We need a holder for the robot's headlamp, and the same one for its driving camera. Each looks out through a 3 mm front panel that leans back 17.5°, yet must look 4.5° below the horizon.

Datum is the panel's outer face at the hole's centre. The hole is 40.4 mm, with a flat on one side 18.2 mm from the centre. Outside, an M40 × 1.5 ring nut, 7 mm high, pulls the holder tight. Inside, a 40 × 48 × 1 mm rubber washer seals against the panel. Lamp and camera are 18.9 mm across and 30 long. In front sits a glass disc, 31.8 × 3 mm.

The holder goes in from behind, in a space 58 mm wide. Expect rain and dust. 40 a year.

The panel looks up by 17.5° and the lamp must look down by 4.5°, so the lamp's seat slants 22° inside a holder that sits square to the panel. That lets one round part, turned from 6061 bar, do the job. Only the slanting 19 mm seat needs a drilling jig.

A 48 mm flange, 3 mm thick, presses the washer from inside to 0.8 mm and fits the 58 mm space. The M40 thread passes through the panel and ends 0.5 mm below the nut's face, with the glass flush in a 32 mm recess. The opening behind the glass is 29 mm, just enough for the slanting bore to run out clear.

A milled flat, 18 mm from the centre, keeps the holder upright while the nut is tightened. It leaves 2 mm of wall beside the glass. The rear body is 30 mm across, with 1.4 mm left at its chamfered end, where the bore comes closest.

The part in FreeCAD (millimetres):

```python
"""Bezel. It comes through the front panel from inside, with its seal on its flange. Its flat keeps it upright, and the seat behind its glass slants down;
the camera is glued in with its top mark up"""

import FreeCAD as App
import Part
from FreeCAD import Vector

PLATE = 3
BEZEL_H = 7
BEZEL_THREAD = 40
LAMP_D, LAMP_LENGTH, LAMP_DIP, BEZEL_LENGTH, BEZEL_FLAT = 19, 30, 22, 14, 18  # lamp and camera look 4.5 degrees under the horizon
BEZEL_FLANGE = (48, 3)
BEZEL_BODY = 30
LENS = (32, 3)
GASKET_T = 1
LAMP_SEAT = App.Placement(Vector(0, -1, -4.5), App.Rotation(Vector(1, 0, 0), LAMP_DIP))  # in the bezel, at the face of the lamp or camera


def half_section(*corners):
    """The (radius, z) outline of a round piece. A negative third number chamfers that corner."""
    points = []
    for i, c in enumerate(corners):
        corner = Vector(c[0], 0, c[1])
        if len(c) == 3:
            for u, v in (corners[i - 1][:2], corners[(i + 1) % len(corners)][:2]):
                direction = (Vector(u, 0, v) - corner).normalize()
                points.append(corner + direction * -c[2])
        else:
            points.append(corner)
    return Part.Face(Part.makePolygon(points + points[:1]))


BEZEL_SEAT, BEZEL_NOSE = -PLATE - 0.8 * GASKET_T, BEZEL_H - 0.5
LENS_Z = BEZEL_NOSE - LENS[1]


def bezel_blank():
    thread, body, flange, glass, back = BEZEL_THREAD / 2, BEZEL_BODY / 2, BEZEL_FLANGE[0] / 2, LENS[0] / 2, BEZEL_SEAT - BEZEL_FLANGE[1]
    return half_section((0, -BEZEL_LENGTH), (body, -BEZEL_LENGTH, -0.5), (body, back), (flange, back, -0.5), (flange, BEZEL_SEAT), (thread, BEZEL_SEAT), (thread, BEZEL_NOSE, -1),
                        (glass, BEZEL_NOSE), (glass, LENS_Z), (glass - 1.5, LENS_Z), (glass - 1.5, 0), (0, 0))


bezel = bezel_blank().revolve(Vector(0, 0, 0), Vector(0, 0, 1), 360)
flat = Part.makeBox(4, BEZEL_THREAD, BEZEL_NOSE - BEZEL_SEAT, Vector(BEZEL_FLAT, -BEZEL_THREAD / 2, BEZEL_SEAT))
bezel = bezel.cut(flat).removeSplitter()
lamp = Part.makeCylinder(LAMP_D / 2, 2 * LAMP_LENGTH, Vector(0, 0, -LAMP_LENGTH))
bezel = bezel.cut(lamp.transformed(LAMP_SEAT.toMatrix())).removeSplitter()

result = bezel
Part.show(result)
```
